This part is the front wall of a gas griddle's flue, between the hot gas and the griddle's rear splash wall. Take the splash wall's back face, the chamber's flat underside and the centreline as datum. The wall's top is 165 mm above the underside, and the firebox, 640 mm wide and 44 mm deep below it, opens to the rear 3 mm behind the splash wall. Three M5 studs with 6.5 mm flanges at their roots point down from the chamber, 35 mm forward at 0 and ±280 mm; weld pins 59 mm forward need 12.5 mm clear of their axes. The flue's rear half bolts on at ±332 mm, at heights of -26, 59 and 144 mm. The chamber heats to 204 °C. 1,200 a year.

The wall has to hang from the chamber, shield the splash wall and leave the firebox's mouth open. One piece of 1.5 mm 304, laser cut, bent once and brushed, does all three.

A 50 mm foot runs forward under the chamber and ends 13.5 mm short of the pins' axes. Its three holes are 9 mm, which leaves 1.25 mm round the studs' flanges, because the outer studs can move 280 x 17e-6 x 180 = 0.9 mm as the chamber heats. Above the foot the sheet rises 216 mm over the chamber's underside, 51 mm past the splash wall, so the gas leaves above it.

On each side a leg goes down 44 mm beside the firebox's mouth, to the level of its floor. A 3 mm gap parts each leg from the foot, so the bend doesn't tear. The sheet is 684 mm wide, which gives the rear half a flange at each edge, with three snug 5.5 mm holes for welded bolts.

CAD program (FreeCAD, mm):

```python
"""Flue front. The splash wall's back face is at y = 825, with +Y to the rear, and the chamber's underside at z = 166."""

import FreeCAD as App
import Part
from FreeCAD import Vector

T = 1.5
PAN_Z = 166
SNUG_HOLE = 5.5
WIDE_HOLE = 9  # over a weld stud's flange, with room for the heat
FLUE_HW = 342
DUCT_HW = 320
FLUE_Y = (828, 875)
FLUE_Z = 382
FLUE_FOOT = 50
FIRE_Z = 122
FLANGE_X = 332
STUDS = {
    "flue": [(x, 790) for x in (-280, 0, 280)],
    "duct": [(x, z) for x in (-FLANGE_X, FLANGE_X) for z in (140, 225, 310)],
}


def edge_at(shape, x, y, z):
    """The edge whose middle is nearest to the point."""
    point = Vector(x, y, z)
    return min(shape.Edges, key=lambda e: e.CenterOfMass.distanceToPoint(point))


y, root, leg = (FLUE_Y[0], FLUE_Y[0] + T), PAN_Z + 2 * T, DUCT_HW - T
foot_hw = leg - 2 * T

front = Part.makeBox(2 * FLUE_HW, T, FLUE_Z - FIRE_Z, Vector(-FLUE_HW, y[0], FIRE_Z))
for z, radius in ((FLUE_Z, 4), (FIRE_Z, 2)):
    corners = [edge_at(front, x, y[0] + T / 2, z) for x in (-FLUE_HW, FLUE_HW)]
    front = front.makeFillet(radius, corners)
front = front.cut(Part.makeBox(2 * leg, T, root - FIRE_Z, Vector(-leg, y[0], FIRE_Z)))
for x, z in STUDS["duct"]:
    front = front.cut(Part.makeCylinder(SNUG_HOLE / 2, T, Vector(x, y[0], z), Vector(0, 1, 0)))

profile = [
    (y[1] - FLUE_FOOT, PAN_Z - T),
    (y[1], PAN_Z - T),
    (y[1], FLUE_Z),
    (y[0], FLUE_Z),
    (y[0], PAN_Z),
    (y[1] - FLUE_FOOT, PAN_Z),
]
outline = Part.makePolygon([Vector(-foot_hw, py, pz) for py, pz in profile + profile[:1]])
foot = Part.Face(outline).extrude(Vector(2 * foot_hw, 0, 0))
foot = foot.makeFillet(2 * T, [edge_at(foot, 0, y[1], PAN_Z - T)])
foot = foot.makeFillet(T, [edge_at(foot, 0, y[0], PAN_Z)])
for px, py in STUDS["flue"]:
    foot = foot.cut(Part.makeCylinder(WIDE_HOLE / 2, T, Vector(px, py, PAN_Z - T)))

result = front.fuse(foot).removeSplitter()
Part.show(result)
```
